- Needed: 20,000 a year of the cover that carries the camera on a small indoor quadcopter.
- Datum: midway between two side posts, at their tops; nose to −y.
- Posts at (±18.03, 0) and (0, 18.03), for 1.2 mm screws with 2.3 heads.
- Camera, 3 g: lens ring 9.8 across, face centre (0, −19, 11.4), looking 15° up. Its transmitter board is 14 wide and 0.8 thick, 15.5 behind that face, top edge 6.2 above the lens axis. Pin headers stand on its front, 4.9 to 6.9 either side of the middle and up to 4.1 above that axis.
- A holder pushes the camera up with about 7.5 N. Its two 1.2 mm screws at (±6.45, −13.6) enter 3.8 upward from height 2.6.
- Antenna, 1.15 thick, through (−7.2, 1.9, 12.8), rising 37.5° rearward.
- Camera plug at (−10, 0), top at 3.2, lifts 4, then leaves toward −x with the cover on.
- Clear a 3.7 screw head, 0.6 high, at (0, −18.03).
- Stay 17.6 from rotor axes (±24.75, ±24.75).
- Falls of 2 m.

A thin dome that meets floors and walls should flex, so I mould it in polypropylene with a 1.3 mm wall. Slides at both sides and the nose form the openings, and a drilling step follows.

- **Mounting:** two arms end in 4.2 mm eyes, 1.7 mm thick, and the roof narrows into a tail. All have 1.4 mm holes. The tail has three, 3.3 mm apart; the middle one meets the post.
- **Camera:** a 10.0 mm opening centres the lens ring with 0.1 mm all round. Two lugs with 1.0 mm slots take the transmitter's upper corners, so that the push from below seats it. The lower front corner of each lug ends 0.2 mm above a pin header. With that corner 0.3 mm lower, the lug would meet the header and the board would stop 0.1 mm short.
- **Holder's bosses:** 2.6 mm wide with 5 mm deep pilots, run into the dome's wall for support.
- **Sides:** large windows let the plug out and save mass.
- **Antenna:** a clip with a 1.05 mm seat and a 0.9 mm mouth grips it.
- **Nose:** a notch behind it clears the screw head.

The crown also has three slots and two holes, and the nose a small barrel.

The model, in CadQuery:

```python
"""Canopy. Heights count from 14.3 mm below the tops of the posts."""

import math
import cadquery as cq

ROTOR_PITCH = 49.5
LIP_R = 20.75
BOARD_PITCH = 25.5  # the 25.5 mm whoop pattern, turned 45 degrees
POST = BOARD_PITCH / math.sqrt(2)
POST_PILOT_D = 1.0
POST_Z = 14.3
DRAFT = 0.7
CANOPY_WALL, DOME_H = 1.3, 20
WINDOW_ROUND, EDGE_ROUND, HOOD_BLEND = 0.5, 0.3, 1.0
DOME = [(-20, 24.4, 6.3, 4.0, 0), (-18.5, 27.4, 7.15, 3.6, 0), (-16.5, 29.7, 8.3, 3.3, 0), (-14, 31.3, 9.8, 3.3, 0), (-11, 32.5, 11.4, 3.25, 0.5),
        (-7, 33.3, 12.3, 3.15, 2.6), (-3, 33.0, 12.2, 2.7, 5.8), (1, 30.8, 11.7, 2.5, 9.0), (5, 26.5, 11.0, 2.6, 9.6), (9, 21.1, 10.6, 3.0, 9.6),
        (12, 17.5, 10.4, 4.0, 9.6), (15, 15.8, 10.4, 5.0, 9.6), (17, 15.5, 10.4, 6.0, 9.6), (25, 15.5, 10.4, 6.0, 9.6)]
ROOM_Y = -18.4  # inner face of the nose
TAIL_W = 5.1
TAIL_PITCH = 3.3
EYE_D = 4.2
EYE_Z = 16.0
EYE_HOLE_D = 1.4
ROOF_EDGE = [(8.3, -1.2), (5.7, 2.2), (4.1, 5.6), (3.0, 9.0), (TAIL_W / 2, 13.0)]
WINDOW_X0, WINDOW_X1 = 5.8, 21.0
WINDOW_IN = [(2.5, 25.3), (-3.5, 29.1), (-6.8, 28.8), (-10.2, 27.0), (-11.8, 23.6), (-11.7, 20.5), (-10.0, 18.3), (-6.5, 16.8), (0, 15.8)]
WINDOW_OUT = [(5.0, 37.4), (-3.5, 40.0), (-8.6, 38.8), (-15.4, 34.0), (-18.0, 25.4), (-17.0, 20.4), (-12.8, 18.1), (-7.0, 16.8), (0, 15.8)]
NOTCH = [(-20.3, POST_Z - 1), (-19.6, 16.8), (-18.7, 18.5), (-17.6, 19.1), (-16.4, 18.1), (-14.8, 16.1), (-12.6, 14.8), (-9.0, POST_Z - 0.2)]
SLOT_PITCH, SLOT_W, SLOT_L, SLOT_Y, SLOT_CORNER = 4.4, 2.4, 5.4, -8.7, 0.9
ROOF_HOLE_X, ROOF_HOLE_Y, ROOF_HOLE_D = 3.0, 1.3, 2.2
LENS_TILT = 15
LENS_D = 10.0
LENS = cq.Plane(origin=(0, -19.0, 25.7), xDir=(1, 0, 0), normal=(0, -math.cos(math.radians(LENS_TILT)), math.sin(math.radians(LENS_TILT))))
HOOD_RIM, HOOD_DROP, HOOD_CORNER, HOOD_DEPTH, HOOD_TAPER = 1.25, 10.7, 2.8, 6.0, 12
CHIN_TOP, CHIN_DEPTH, CHIN_R, CHIN_BEVEL = 2.6, 0.45, 18, 1.3  # the convex floor of the recess under the lens, bevelled round the ring
BARREL_Y, BARREL_Z, BARREL_D, BARREL_L, BARREL_BORE_D = -23.6, 15.5, 2.6, 4.2, 1.4
LUG_T, LUG_CATCH, LUG_PLAY = 1.2, 0.9, 0.2
JAW_W, JAW_L, JAW_REACH, JAW_SEAT, JAW_MOUTH = 3.2, 1.5, 1.2, 1.05, 0.9  # a clip on the roof's edge grips the antenna and keeps knocks off its solder joint
RETAINER_X = 6.45
RETAINER_Y = -13.6
RETAINER_Z = 16.9
RETAINER_BOSS_D, RETAINER_BOSS_TURN, RETAINER_PILOT_L = 2.6, 32, 5.0
CAMERA_TOP = 6.2
CAMERA_BOARD_T = 0.8
VTX_DEPTH = 15.5
ANTENNA_D = 1.15
ANTENNA_RISE = 37.5
WHIP = cq.Plane(origin=(-7.2, 1.9, 27.1), xDir=(1, 0, 0), normal=(0, math.cos(math.radians(ANTENNA_RISE)), math.sin(math.radians(ANTENNA_RISE))))


def both_sides(half):
    """A half outline, followed by its mirror image."""
    return [*half, *[(-u, v) for u, v in reversed(half)]]


def blend(rows, y):
    """The row at y, on curves that pass through the given rows and never overshoot them."""
    k = min(max(sum(row[0] <= y for row in rows) - 1, 0), len(rows) - 2)
    rate = lambda i, j: (rows[i + 1][j] - rows[i][j]) / (rows[i + 1][0] - rows[i][0])
    slope = lambda p, q: 2 * p * q / (p + q) if p * q > 0 else 0
    step = rows[k + 1][0] - rows[k][0]
    t, values = (y - rows[k][0]) / step, []
    for j in range(1, len(rows[0])):
        p, q = slope(rate(max(k - 1, 0), j), rate(k, j)), slope(rate(k, j), rate(min(k + 1, len(rows) - 2), j))
        values.append((1 + 2 * t) * (1 - t) ** 2 * rows[k][j] + t * t * (3 - 2 * t) * rows[k + 1][j] + t * (1 - t) * step * ((1 - t) * p - t * q))
    return values


def dome_point(y, angle):
    """A point of the dome's section at y; the angle runs from its foot (0) to its crown (90)."""
    crown, half, full, flare = blend(DOME, y)
    c, s = math.cos(math.radians(angle)), math.sin(math.radians(angle))
    reach = (abs(c) ** full + abs(s) ** full) ** (-1 / full)
    low = min(max((0.62 - reach * s) / 0.42, 0), 1)
    return cq.Vector(half * reach * c + flare * low * low * (3 - 2 * low) + 0.8 * (0.1 - reach * s) * low, y, crown - DOME_H * (1 - reach * s))


def dome(wall=0.0):
    """The canopy's outer body, or with a wall the room inside it."""
    y0, y1 = (ROOM_Y, DOME[-1][0] + 1) if wall else (DOME[0][0], DOME[-1][0])
    angles, sections = [-5 if wall else 0, *range(6, 85, 6), 90], []
    for y in (y0 + (y1 - y0) * k / 30 for k in range(31)):
        half = []
        for angle in angles:
            normal = (dome_point(y + 0.1, angle) - dome_point(y - 0.1, angle)).cross(dome_point(y, angle + 1) - dome_point(y, angle - 1)).normalized()
            across = cq.Vector(normal.x, 0, normal.z)
            half.append(dome_point(y, angle) - across * (wall / across.Length ** 2))
        points = half + [cq.Vector(-p.x, p.y, p.z) for p in half[-2::-1]]
        crown = cq.Edge.makeSpline(points, parameters=[float(i) for i in range(len(points))])
        sections.append(cq.Wire.assembleEdges([crown, cq.Edge.makeLine(points[-1], points[0])]))
    return cq.Workplane(obj=cq.Solid.makeLoft(sections))


def side_window():
    """The left window, which widens outward."""
    sections = []
    for x, points in ((WINDOW_X0, WINDOW_IN), (WINDOW_X1, WINDOW_OUT)):
        outline = (
            cq.Workplane("YZ", origin=(x, 0, 0))
            .spline(points, parameters=[float(i) for i in range(len(points))])
            .lineTo(points[0][0], points[-1][1])
            .close()
        )
        sections.append(outline.val())
    return cq.Workplane(obj=cq.Solid.makeLoft(sections, True))


def underside():
    """All that lies under the canopy's lower edge, the notch behind the nose included."""
    notch = (
        cq.Workplane("YZ", origin=(3 - POST, 0, 0))
        .spline(NOTCH)
        .lineTo(NOTCH[-1][0], NOTCH[0][1])
        .close()
        .extrude(2 * (POST - 3))
    )
    below = cq.Workplane(origin=(0, 0, POST_Z - 2 * DOME_H)).box(2 * ROTOR_PITCH, 2 * ROTOR_PITCH, 2 * DOME_H, centered=(True, True, False))
    return below.union(notch)


def hood_outline(grow, z):
    """The lens hood's outline at height z over the lens's face, grown from that of its recess."""
    r, bottom, corner = LENS_D / 2 + grow, -HOOD_DROP - grow, HOOD_CORNER + grow
    return (
        cq.Workplane(origin=(0, 0, z))
        .moveTo(r, 0)
        .threePointArc((0, r), (-r, 0))
        .lineTo(-r, bottom + corner)
        .tangentArcPoint((corner, -corner))
        .lineTo(r - corner, bottom)
        .tangentArcPoint((corner, corner))
        .close()
    )


def lens_opening():
    """The opening for the lens, and the recess under it with its convex floor."""
    bevel = cq.Solid.makeCone(LENS_D / 2 - CHIN_BEVEL, LENS_D / 2 + 2 * CHIN_BEVEL, 3 * CHIN_DEPTH, pnt=cq.Vector(0, 0, -3 * CHIN_DEPTH))
    chin = (
        cq.Workplane("XZ", origin=(0, -CHIN_TOP, 0))
        .center(0, -CHIN_DEPTH - CHIN_R)
        .circle(CHIN_R)
        .extrude(2 * HOOD_DROP)
        .cut(cq.Workplane().cylinder(4 * CHIN_R, LENS_D / 2))
        .cut(cq.Workplane(obj=bevel))
    )
    opening = hood_outline(0, 1).extrude(-HOOD_DEPTH - 2).cut(chin)
    return cq.Workplane(obj=opening.val().moved(LENS.location)).cut(nose_barrel())


def nose_barrel():
    """The barrel on its tongue, before it is bored."""
    plane = cq.Workplane("YZ", origin=(-BARREL_L / 2, BARREL_Y, BARREL_Z))
    tongue = plane.polyline([(0, -1.25), (3.2, -1.25), (3.2, 0.8), (0, 1.1)]).close().extrude(BARREL_L)
    barrel = cq.Workplane("YZ", origin=(-BARREL_L / 2, BARREL_Y, BARREL_Z)).circle(BARREL_D / 2).extrude(BARREL_L).union(tongue)
    ends = [edge for edge in barrel.edges().vals() if abs(edge.positionAt(0.5).x) > 1 and edge.positionAt(0.5).y < BARREL_Y + 3]
    return barrel.newObject(ends).fillet(EDGE_ROUND - 0.05)


def roof_cutter():
    """What is cut from above, so that the roof narrows into the tail."""
    tip = POST + TAIL_PITCH
    return (
        cq.Workplane(origin=(0, 0, -DOME_H))
        .spline(ROOF_EDGE, tangents=[(-1, 0.9), (0, 1)])
        .lineTo(TAIL_W / 2, tip)
        .threePointArc((TAIL_W / 2 * math.sqrt(0.5), tip + TAIL_W / 2 * math.sqrt(0.5)), (0, tip + TAIL_W / 2))
        .lineTo(0, 30)
        .lineTo(30, 30)
        .lineTo(30, ROOF_EDGE[0][1])
        .close()
        .extrude(3 * DOME_H)
        .mirror("YZ", union=True)
    )


def canopy_skin():
    """Dome, hood, barrel and tail as one solid, with the windows, all that is cut from above, and their rounds."""
    sections = [hood_outline(HOOD_RIM + depth * math.tan(math.radians(HOOD_TAPER)), -depth).val() for depth in (0, HOOD_DEPTH)]
    hood = cq.Workplane(obj=cq.Solid.makeLoft(sections, True)).faces(">Z").edges().fillet(0.25)

    ahead = cq.Workplane(LENS).workplane(offset=-0.8).box(2 * ROTOR_PITCH, 2 * ROTOR_PITCH, DOME_H, centered=(True, True, False))
    corners = (  # the dome leaves the hood's lower corners free
        cq.Workplane("YZ", origin=(-LIP_R, 0, 0))
        .polyline([(-22, 0), (NOTCH[3][0], 0), (NOTCH[3][0], 18.9), (-18.4, 18.9), (-22, 15.6)])
        .close()
        .extrude(2 * LIP_R)
    )
    window = side_window()
    skin = (
        dome()
        .cut(ahead)
        .cut(corners)
        .union(cq.Workplane(obj=hood.val().moved(LENS.location)))
        .union(nose_barrel())
        .cut(roof_cutter())
        .cut(window)
        .cut(window.mirror("YZ"))
    )

    # Crown slots, roof holes and the tail's three holes
    slots = (
        cq.Workplane(origin=(0, SLOT_Y, 0))
        .rarray(SLOT_PITCH, 1, 3, 1)
        .rect(SLOT_W, SLOT_L)
        .extrude(2 * DOME_H)
        .edges("|Z")
        .fillet(SLOT_CORNER)
    )
    roof_holes = (
        cq.Workplane()
        .pushPoints([(ROOF_HOLE_X, ROOF_HOLE_Y), (-ROOF_HOLE_X, ROOF_HOLE_Y)])
        .circle(ROOF_HOLE_D / 2)
        .extrude(2 * DOME_H)
    )
    tail_holes = (
        cq.Workplane()
        .pushPoints([(0, POST - TAIL_PITCH), (0, POST), (0, POST + TAIL_PITCH)])
        .circle(EYE_HOLE_D / 2)
        .extrude(2 * DOME_H)
    )
    skin = skin.cut(slots).cut(roof_holes).cut(tail_holes)

    outside = lambda: max(skin.faces().vals(), key=lambda face: face.Area())
    rim = lambda chosen: [edge for edge in outside().outerWire().Edges() if chosen(edge.positionAt(0.5), edge.Length())]
    skin = skin.newObject(
        rim(lambda middle, length: length > DOME_H and abs(middle.x) > WINDOW_X0 and middle.y < SLOT_Y and middle.z > EYE_Z)
    ).fillet(WINDOW_ROUND)
    skin = skin.newObject(rim(lambda middle, length: middle.y > 0)).fillet(EDGE_ROUND)
    skin = skin.newObject(rim(lambda middle, length: middle.y < DOME[3][0] and middle.z > NOTCH[3][1])).fillet(HOOD_BLEND)
    return skin.newObject([edge for slot in outside().innerWires() for edge in slot.Edges() if slot.Center().y < 0]).fillet(EDGE_ROUND)


def on_camera(up, depth):
    """The y and z of a point that far above the lens's axis and behind its face."""
    return LENS.toWorldCoords((0, up, -depth)).toTuple()[1:]


def camera_lugs():
    """A slotted lug takes each upper corner of the transmitter; its short rear leg is the catch, and its front leg ends above the pin header."""
    face, back = VTX_DEPTH - LUG_PLAY / 2, VTX_DEPTH + CAMERA_BOARD_T + LUG_PLAY / 2
    front, rear = on_camera(CAMERA_TOP - 1.9, face), on_camera(CAMERA_TOP - LUG_CATCH, back)
    return (
        cq.Workplane("YZ", origin=(WINDOW_X0, 0, 0))
        .polyline([front, on_camera(CAMERA_TOP, face), on_camera(CAMERA_TOP, back), rear,
                   (rear[0] + 1.2, rear[1] + 0.3), (rear[0] + 1.2, 29.0), (front[0], 30.7), (front[0] - 2.2, 31.3),
                   (front[0] - 2.2, front[1] + 1.2), (front[0] - 0.8, front[1] + 0.2)])
        .close()
        .extrude(LUG_T)
        .mirror("YZ", union=True)
    )


def antenna_clip():
    """Two jaws on the roof's right edge, open to the side."""
    mouth = (
        cq.Workplane(origin=(0, 0, -JAW_L))
        .polyline(both_sides([(JAW_MOUTH / 2, 0), (JAW_MOUTH / 2, ANTENNA_D / 2), (ANTENNA_D / 2 + 0.1, JAW_REACH)]))
        .close()
        .extrude(2 * JAW_L)
        .rotate((0, 0, 0), (0, 0, 1), 90)
    )
    clip = (
        cq.Workplane(origin=(-JAW_REACH, 0, 0))
        .box(JAW_REACH - WINDOW_X0 - WHIP.origin.x, JAW_W, JAW_L, centered=(False, True, True))
        .edges("|Z and <X")
        .fillet(0.5)
        .cut(cq.Workplane().cylinder(2 * JAW_L, JAW_SEAT / 2))
        .cut(mouth)
    )
    return cq.Workplane(obj=clip.val().moved(WHIP.location))


def retainer_bosses():
    """Two bosses for the retainer's screws, each run into the dome's wall."""
    pilot = cq.Workplane().circle(POST_PILOT_D / 2).extrude(RETAINER_PILOT_L)
    return (
        cq.Workplane(origin=(RETAINER_BOSS_D, 0, 0))
        .slot2D(3 * RETAINER_BOSS_D, RETAINER_BOSS_D)
        .extrude(DOME_H, taper=-DRAFT)
        .cut(pilot)
        .rotate((0, 0, 0), (0, 0, 1), -RETAINER_BOSS_TURN)
        .translate((RETAINER_X, RETAINER_Y, RETAINER_Z))
        .mirror("YZ", union=True)
    )


def canopy_room():
    return dome(CANOPY_WALL).cut(retainer_bosses())


def canopy_eyes():
    """The eyes at the arms' ends, a little higher than they are left."""
    height = EYE_Z - POST_Z + 1.05
    centres = [(POST, 0), (-POST, 0)]
    holes = cq.Workplane(origin=(0, 0, POST_Z - 1)).pushPoints(centres).circle(EYE_HOLE_D / 2).extrude(height)
    above = cq.Workplane(origin=(0, 0, EYE_Z)).box(2 * ROTOR_PITCH, 2 * ROTOR_PITCH, 1, centered=(True, True, False))
    return (
        cq.Workplane(origin=(0, 0, POST_Z - 1))
        .pushPoints(centres)
        .circle(EYE_D / 2)
        .extrude(height)
        .faces(">Z")
        .edges()
        .fillet(WINDOW_ROUND)
        .cut(holes)
        .cut(above)
    )


bore = (
    cq.Workplane("YZ", origin=(-(BARREL_L + 0.4) / 2, BARREL_Y, BARREL_Z))
    .circle(BARREL_BORE_D / 2)
    .extrude(BARREL_L + 0.4)
)
result = (
    canopy_skin()
    .cut(canopy_room())
    .union(canopy_eyes())
    .cut(underside())
    .cut(lens_opening())
    .union(camera_lugs())
    .union(antenna_clip())
    .cut(bore)
)
```
